Under each rotor of a quadcopter a cover must keep fingers and fluff off the gears, let air through to the motor, and stop the spindle falling out before its propeller is fitted. We need 1,200,000 a year.

Datum: the rotor axis and the underside of the motor holder's plate; depths run down from it, x outward. The holder has a ring of 10.04 mm outer radius, 1.2 deep, open toward the motor. The body's opening is a drop: radius 10.9 round the axis, 5.4 round x −11.5, with a slot 5.2 wide out to x −19.2. Its rim lies at depth 0.8. Bosses stand beside it at x 13.5 (5.1 across) and at x −7.6, y ±9.9 (2.9 across).

The gear wheel is 16.7 across. Its 4.4 mm hub ends at depth 7.4, and the spindle's 3.2 mm head at 8.1. Allow the spindle to drop 0.3. The pinion, 3.5 across at x −9.5, ends at 7.9. Above it the holder's motor sleeve, 10.2 across on the same axis, reaches down to 3.1.

Polypropylene is light and gives a little when it is pressed on, and an open cup like this moulds without side cores. The wall is 0.8 mm. The cup follows the drop-shaped opening, and its inside is 10.0 mm in radius at the top, so it grips the holder's ring by 0.04 mm. A flange 0.8 mm thick fills the gap between the body's rim and the holder's plate, which traps it. It is notched for the three bosses.

The floor's inside lies at depth 8.5, 0.6 mm below the pinion. From it rises a collar, 3.8 mm inside and 5.4 mm outside, to depth 7.7. The spindle's head turns freely within it, while the wider hub lands on its rim after 0.3 mm, and so the spindle stays in.

Three curved slots in the floor and the hole under the spindle let air in. A hollow tab fills the slot at the motor's end.

The model, in FreeCAD:

```python
"""Gear cover. The rotor axis is the z axis and x runs outward. Heights are above the floor on which the quadcopter stands: the underside of the holder's plate is at z = 75.8."""

import math
import FreeCAD as App
import Part
from FreeCAD import Vector

THIN_WALL = 0.8
PIN_DRAFT = 0.75  # of bosses, ribs and cored holes
ROTOR_R = 116.0
BOSS_D = 5.0
TIP_BOSS = (129.5, 0)
GEAR_Z = 68.4
END_PLAY = 0.3
EAR = (-7.6, 9.9)
EAR_BOSS_D = 2.8
COVER_R, COVER_TAIL_R, COVER_TAIL_X, COVER_Z, COVER_SEAT, COVER_FLANGE = 10.8, 5.3, -11.5, 66.5, 75.0, 0.7
COVER_LEAN = math.degrees(math.asin((COVER_R - COVER_TAIL_R) / -COVER_TAIL_X))  # of its flanks
COVER_TAB_X, COVER_TAB_W, COVER_TAB_Z, COVER_HOLE = -19.0, 4.7, 69.0, 3.8
HOLDER_SEAT = COVER_SEAT + THIN_WALL


def tan(degrees):
    return math.tan(math.radians(degrees))


def polar(r, degrees):
    return r * math.cos(math.radians(degrees)), r * math.sin(math.radians(degrees))


def rib(x0, x1, y0, y1, tip, root, draft=PIN_DRAFT):
    """A rectangle at the height tip that widens to the height root."""
    grow = abs(root - tip) * tan(draft)
    wires = []
    for g, z in ((0, tip), (grow, root)):
        corners = [(x0 - g, y0 - g), (x1 + g, y0 - g), (x1 + g, y1 + g), (x0 - g, y1 + g), (x0 - g, y0 - g)]
        wires.append(Part.makePolygon([Vector(x, y, z) for x, y in corners]))
    return Part.makeLoft(wires, True, True)


def drafted(outline, grow, tip, root, draft=PIN_DRAFT):
    """The wire outline(grow, z) at the height tip, widening to the height root."""
    ends = ((grow, tip), (grow + abs(root - tip) * tan(draft), root))
    return Part.makeLoft([outline(g, z) for g, z in ends], True, True)


def cover_outline(grow, z):
    """A drop round the main gear and the pinion."""
    head, tail = polar(COVER_R + grow, 90 + COVER_LEAN), polar(COVER_TAIL_R + grow, 90 + COVER_LEAN)
    tail = (COVER_TAIL_X + tail[0], tail[1])
    head_0, head_1 = Vector(head[0], -head[1], z), Vector(head[0], head[1], z)
    tail_0, tail_1 = Vector(tail[0], tail[1], z), Vector(tail[0], -tail[1], z)
    return Part.Wire([
        Part.Arc(head_0, Vector(COVER_R + grow, 0, z), head_1).toShape(),
        Part.LineSegment(head_1, tail_0).toShape(),
        Part.Arc(tail_0, Vector(COVER_TAIL_X - COVER_TAIL_R - grow, 0, z), tail_1).toShape(),
        Part.LineSegment(tail_1, head_0).toShape(),
    ])


def cover_tab(grow, tip, root, draft=PIN_DRAFT):
    return rib(COVER_TAB_X - grow, COVER_TAIL_X, -COVER_TAB_W / 2 - grow, COVER_TAB_W / 2 + grow, tip, root, draft)


def cover_flange():
    """The rim of the gear cover, notched for the pod's three bosses."""
    width = COVER_TAB_W + 2 * COVER_FLANGE
    rim = Part.Face(cover_outline(COVER_FLANGE, COVER_SEAT)).extrude(Vector(0, 0, THIN_WALL))
    tab = Part.makeBox(6, width, THIN_WALL, Vector(COVER_TAB_X - COVER_FLANGE, -width / 2, COVER_SEAT))
    notches = [
        Part.makeCylinder(r, THIN_WALL + 2, Vector(x, y, COVER_SEAT - 1))
        for x, y, r in (
            (TIP_BOSS[0] - ROTOR_R, 0, BOSS_D / 2 + 0.2),
            (EAR[0], EAR[1], EAR_BOSS_D / 2 + 0.25),
            (EAR[0], -EAR[1], EAR_BOSS_D / 2 + 0.25),
        )
    ]
    return rim.fuse(tab).removeSplitter().cut(notches)


def fillet_floor(shape, z, radius):
    """Rounds the edges that lie at the height z."""
    return shape.makeFillet(radius, [e for e in shape.Edges if abs(e.CenterOfMass.z - z) < 0.001])


def make_gear_cover():
    """Pressed on the holder's pilot; the collar on its floor keeps the spindle in until the propeller is on."""
    taper = 3.0
    shrink = (COVER_SEAT - COVER_Z) * tan(taper)
    floor = COVER_Z + THIN_WALL

    room = drafted(cover_outline, -shrink - THIN_WALL + 0.04, floor, COVER_SEAT - 0.6, taper)
    room = fillet_floor(room, floor, 0.5)
    room = room.fuse(Part.Face(cover_outline(-THIN_WALL, COVER_SEAT - 0.6)).extrude(Vector(0, 0, 2))).removeSplitter()

    cover = drafted(cover_outline, -shrink, COVER_Z, COVER_SEAT, taper)
    cover = fillet_floor(cover, COVER_Z, 1.3)
    cover = cover.fuse(cover_tab(0, COVER_TAB_Z, COVER_SEAT)).removeSplitter()
    cover = cover.fuse(cover_flange()).removeSplitter()
    cover = cover.cut([room, cover_tab(-THIN_WALL, COVER_TAB_Z + THIN_WALL, HOLDER_SEAT)])
    collar = Part.makeCylinder(COVER_HOLE / 2 + THIN_WALL, GEAR_Z - END_PLAY - floor, Vector(0, 0, floor))
    cover = cover.fuse(collar).removeSplitter()

    def point(r, degrees):
        return Vector(*polar(r, degrees), COVER_Z)

    vent = Part.Face(Part.Wire([
        Part.Arc(point(5, 0), point(5.2, 40), point(7.6, 74)).toShape(),
        Part.Arc(point(7.6, 74), point(7.3, 42), point(5.5, 0)).toShape(),
        Part.LineSegment(point(5.5, 0), point(5, 0)).toShape(),
    ])).extrude(Vector(0, 0, GEAR_Z - COVER_Z))
    vents = [vent.rotated(Vector(0, 0, 0), Vector(0, 0, 1), angle) for angle in (-20, 100, 220)]
    hole = Part.makeCylinder(COVER_HOLE / 2, GEAR_Z - COVER_Z, Vector(0, 0, COVER_Z))
    return cover.cut([hole] + vents).removeSplitter()


result = make_gear_cover()
Part.show(result)
```
